Operators watch a spinning wafer cassette through a rinser-dryer's door; this clear plug closes the door's opening and carries the inflatable seal, 12 mm wide and 7.5 mm deep when folded, that locks the door in the bowl's mouth. From the door's back, on the bowl's axis: the opening is 178 mm across and straight for 8 mm forward; four M4 screws on a 152.4 mm square reach 9.5 mm rearward; gas at up to 2.4 bar comes from a 3 mm port 90 mm left and 55 mm below the axis, and enters the seal by a stem 4.4 mm thick and 5 mm long; the 247 mm mouth begins 1 mm behind, its locking channel is centred 9 mm behind, and rods rotate 23 mm behind. The hinge axis lies 123 mm left and 10 mm forward, the wet bowl reaches 82 °C, and 300 are needed yearly.

The window must be clear, carry the seal and swing into a round mouth. I turn it from cast acrylic and polish it. A 177.5 mm boss, 8 high, centres it in the door's opening. Behind the door it is 240 mm across and 18 thick, which leaves 3.5 all round in the mouth and 5 to the turning rods. On its swing the rear edge reaches 121.2 from the bowl's axis, so it passes the mouth's 123.5 radius with 2.3 to spare. Heating by 62 K adds only 240 × 0.00007 × 62 = 1.0 to its diameter.

The seal's groove is 12 wide and 7.5 deep, centred 9 behind the door, opposite the channel. Gas comes down a 3 mm hole and meets a radial 4 mm hole, which grips the seal's 4.4 mm stem, so no tube crosses the view. The M4 threads are 11 deep and blind, so the bowl's side stays closed.

The model, in build123d:

```python
"""Window."""

from build123d import *

PITCH = {3: 0.5, 4: 0.7, 5: 0.8, 6: 1, 8: 1.25, 10: 1, 12: 1.75, 16: 1.5, 20: 1.5, 13.16: 1.337, 20.96: 1.814}
G14, G12 = 13.16, 20.96  # pipe threads G1/4 and G1/2, ISO 228
DOOR_T = 20
SIGHT_D = 178
BEVEL = 12
WINDOW_SQUARE = 152.4
FEED_X = -90
FEED_Y = -55
FEED_PORT = 3
FEED_JET = (4, 16.5)
WINDOW_D, WINDOW_T, WINDOW_TAP, GROOVE_D, GROOVE_FROM, GROOVE_W = 240, 18, 11, 225, 3, 12
Z = Vector(0, 0, 1)
ON_BASE = (Align.CENTER, Align.CENTER, Align.MIN)
CUT = Mode.SUBTRACT


def corners(width, length, inset):
    return [(sx * (width / 2 - inset), sy * (length / 2 - inset)) for sx in (-1, 1) for sy in (-1, 1)]


def boss(points, along, diameter, length, mode=Mode.ADD):
    with Locations(*[Plane(Vector(p), z_dir=along) for p in points]):
        Cylinder(diameter / 2, length, align=ON_BASE, mode=mode)


def drill(points, along, diameter, depth):
    boss(points, along, diameter, depth, CUT)


def core(size):
    """The drill for a thread."""
    return {G14: 11.8, G12: 19}.get(size, round(size - PITCH[size], 1))


def tap(points, along, size, depth):
    """Blind tapped holes: the thread, and the core hole two pitches further."""
    drill(points, along, size, depth)
    drill(points, along, core(size), depth + 2 * PITCH[size])


def outline(points):
    """A face through corners (x, y) or (x, y, radius)."""
    face = Face(Wire.make_polygon([p[:2] for p in points]))
    for x, y, *radius in points:
        if radius:
            face = face.fillet_2d(radius[0], [face.vertices().sort_by_distance((x, y, 0))[0]])
    return face


def turned(profile, mode=Mode.ADD):
    """A profile (radius, z), revolved about z."""
    revolve(Plane.XZ * outline(profile), Axis.Z, mode=mode)


WINDOW_SCREWS = corners(WINDOW_SQUARE, WINDOW_SQUARE, 0)

r, root, groove_end = WINDOW_D / 2, GROOVE_D / 2, -GROOVE_FROM - GROOVE_W
feed_z, outward = -GROOVE_FROM - GROOVE_W / 2, Vector(FEED_X, FEED_Y).normalized()
with BuildPart() as p:
    turned([(0, DOOR_T - BEVEL), (SIGHT_D / 2 - 0.25, DOOR_T - BEVEL), (SIGHT_D / 2 - 0.25, 0), (r, 0), (r, -GROOVE_FROM), (root, -GROOVE_FROM),
            (root, groove_end), (r, groove_end), (r, 1.5 - WINDOW_T), (r - 1.5, -WINDOW_T), (0, -WINDOW_T)])
    tap(WINDOW_SCREWS, -Z, 4, WINDOW_TAP)
    drill([(FEED_X, FEED_Y)], -Z, FEED_PORT, -feed_z)
    drill([outward * r + Z * feed_z], -outward, *FEED_JET)

result = p.part
```
